The base of a humanoid robot has a service opening in its right side. A removable cover hides it and gives the figure its swelling shin. Positions are from the axle's middle on the floor: out to the right / ahead / up, in mm.

- The opening lies 30 to 225 ahead and 185 to 405 up. The base narrows from 328 out at 180 up to 260 out at 405 up.
- Three studs join cover and base near 175/305/150, 175/295/235 and 314/222/168. They hold the cover's inside 2.3, 2.3 and 3.6 mm off the base.
- Two posts near 246/60/425 and 238/117/425 hold it 16.1 mm off.
- Studs and posts are bonded to the cover's inside; no fixing may show.
- Two sensors in the base, 7 ahead / 278 up and 195 ahead / 157 up, stay uncovered.
- Nothing further out than 345.
- Wiped daily; knocked by shoes. 100 a year.

No fixing may show, so the cover is a plain skin without a single hole, and the studs and posts are glued inside. That suits thermoforming: one mould, gloss ABS sheet that needs no paint, and a trimmed edge. A hundred a year wouldn't repay an injection tool of this size.

Forming needs one clear pull. The cover wraps from the front round to the side and leans in towards the knee, so the pull points mainly outwards, and partly forwards and up; the whole outline is cut along this same direction.

The skin is 3 mm thick. It lies close to the base at the bottom and swells away from it towards the knee, which gives the 16 mm at the posts. The outline runs from about 104 to 488 mm up. Its lower rear edge climbs backwards, passing above both sensors.

The model, in FreeCAD:

```python
"""Right shin cover."""

import math
import FreeCAD as App
import Part
from FreeCAD import Vector

WALL = 3
SHIN_ROWS = [(60, 327, -320, 60, 4.25, 3.4, -80), (130, 333, -317, 60, 4.05, 3.4, -80), (180, 334, -312, 60, 3.85, 3.4, -80),
             (240, 329, -306, 90, 3.6, 3.4, -76), (280, 322, -300, 100, 3.4, 3.4, -70), (340, 308, -283, 81, 3, 3.2, -64),
             (405, 281, -248, 62, 2.7, 2.9, -62), (449, 251, -210, 48, 2.5, 2.6, -62), (475, 222, -186, 40, 2.5, 2.4, -64),
             (490, 199, -174, 36, 2.6, 2.3, -66), (510, 150, -146, 10, 2.4, 2.2, -68)]
SHIN_PULL = Vector(0.78, -0.42, 0.46)
SHIN_EDGES = [[(135, -316, 122), (146, -305, 220), (159, -281, 320), (163, -226, 410), (165, -173, 462), (167, -146, 484)],
              [(167, -146, 484), (194, -110, 487), (201, -70, 488), (197, -20, 481), (210, 5, 455), (257, 18, 395), (288, 15, 350),
               (307, 6, 312)],
              [(307, 6, 312), (324, -51, 269), (331, -119, 222), (329, -187, 176), (309, -249, 132), (273, -285, 112),
               (215, -307, 106), (148, -316, 104)],
              [(148, -316, 104), (137, -317, 110), (135, -316, 122)]]
SHIN_X = Vector(-SHIN_PULL.y, SHIN_PULL.x, 0)
SHIN = App.Placement(Vector(0, 0, 0), App.Rotation(SHIN_X, SHIN_PULL.cross(SHIN_X), SHIN_PULL, "ZXY"))


def running(steps):
    """Distance from the start to each end of the steps."""
    run = [0]
    for step in steps:
        run.append(run[-1] + step)
    return run


def span(run, s):
    """Index of the step that holds distance s."""
    return min(sum(r <= s for r in run), len(run) - 1) - 1


def even(rows, count):
    """Rows at even steps on fair curves through the given ones."""
    steps = [math.hypot(b[0] - a[0], max(abs(v - u) for u, v in zip(a[1:5], b[1:5]))) for a, b in zip(rows, rows[1:])]
    rates = [[(v - u) / h for u, v in zip(a, b)] for a, b, h in zip(rows, rows[1:], steps)]
    inner = [[(p * k + q * h) / (h + k) for p, q in zip(a, b)] for a, b, h, k in zip(rates, rates[1:], steps, steps[1:])]
    slopes, run, out = [rates[0], *inner, rates[-1]], running(steps), []
    for i in range(count):
        s = run[-1] * i / (count - 1)
        k = span(run, s)
        t, h = (s - run[k]) / steps[k], steps[k]
        out.append([(1 + 2 * t) * (1 - t) ** 2 * a + t * (1 - t) ** 2 * h * p + t * t * (3 - 2 * t) * b + t * t * (t - 1) * h * q
                    for a, b, p, q in zip(rows[k], rows[k + 1], slopes[k], slopes[k + 1])])
    return out


def section(z, x0, x1, y0, y1, front, back, mid, count):
    """Evenly spaced points round one section: two half superellipses that meet at the widest line."""
    points = []
    for depth, power, way in ((y1 - mid, back, 1), (y0 - mid, front, -1)):
        turns = [math.pi * (1 - math.cos(math.pi * k / 200)) / 2 for k in range(201)]
        fine = [((x0 + x1) / 2 + way * (x1 - x0) / 2 * math.copysign(abs(math.cos(t)) ** (2 / power), math.cos(t)),
                 mid + depth * abs(math.sin(t)) ** (2 / power)) for t in turns]
        run = running([math.dist(a, b) for a, b in zip(fine, fine[1:])])
        for k in range(count):
            i = span(run, run[-1] * k / count)
            f = (run[-1] * k / count - run[i]) / (run[i + 1] - run[i])
            x, y = (a + (b - a) * f for a, b in zip(fine[i], fine[i + 1]))
            points.append(Vector(x, y, z))
    return points


def spline(points, start, end):
    """A cubic spline through points at parameters 0, 1, 2..., with the given end derivatives."""
    shares, parts = [0], [start]
    for a, b in zip(points, points[2:]):
        shares.append(1 / (4 - shares[-1]))
        parts.append(((b - a) * 3 - parts[-1]) * shares[-1])
    slopes = [end]
    for share, part in zip(reversed(shares), reversed(parts)):
        slopes.append(part - slopes[-1] * share)
    slopes.reverse()
    poles = [points[0], points[0] + start * (1 / 3)]
    for p, q, u, v in zip(points[1:-1], points[2:], slopes[1:-1], slopes[2:]):
        poles.append((p + u * (1 / 3)) * 2 - (q - v * (1 / 3)))
    poles += [points[-1] - end * (1 / 3), points[-1]]
    curve = Part.BSplineCurve()
    curve.buildFromPolesMultsKnots(poles, [4] + [1] * (len(points) - 2) + [4], [float(k) for k in range(len(points))], False, 3)
    return curve.toShape()


def body(rows, inset, levels, count):
    """A smooth solid through the rows; inset moves its skin inward along the normal."""
    rows = [(r[0], -r[1], *r[1:]) for r in rows]
    rings, wires = [section(*r, count) for r in even(rows, levels)], []
    for i, ring in enumerate(rings):
        below, above, points = rings[max(i - 1, 0)], rings[min(i + 1, levels - 1)], []
        for k, p in enumerate(ring):
            normal = (ring[(k + 1) % len(ring)] - ring[k - 1]).cross(above[k] - below[k]).normalize()
            points.append(p - normal * inset)
        if i in (0, levels - 1):
            level = sum(p.z for p in points) / len(points)
            points = [Vector(p.x, p.y, level) for p in points]
        edges = []
        for half, way in ((points[:count + 1], 1), (points[count:] + points[:1], -1)):
            pull = way * (half[1] - half[0]).Length
            edges.append(spline(half, Vector(0, pull, 0), Vector(0, -pull, 0)))
        wires.append(Part.Wire(edges))
    return Part.makeLoft(wires, True, False, False, 8)


def shin_body(inset):
    return body(SHIN_ROWS, inset, 22, 18).transformed(SHIN.inverse().toMatrix())


def shin_outline():
    to_local, edges = SHIN.inverse(), []
    for edge in SHIN_EDGES:
        points = [to_local.multVec(Vector(*p)) for p in edge]
        curve = Part.BSplineCurve()
        curve.interpolate([Vector(p.x, p.y, 270) for p in points])
        edges.append(curve.toShape())
    return Part.Face(Part.Wire(edges))


def make_left_shin_cover():
    """Built with the pull of its forming tool along z."""
    cover = shin_outline().extrude(Vector(0, 0, 300))
    cover = cover.common(shin_body(0))
    cover = cover.cut(shin_body(WALL))
    return max(cover.Solids, key=lambda s: s.Volume)


result = make_left_shin_cover().mirror(Vector(0, 0, 0), Vector(1, 0, 0))
Part.show(result)
```
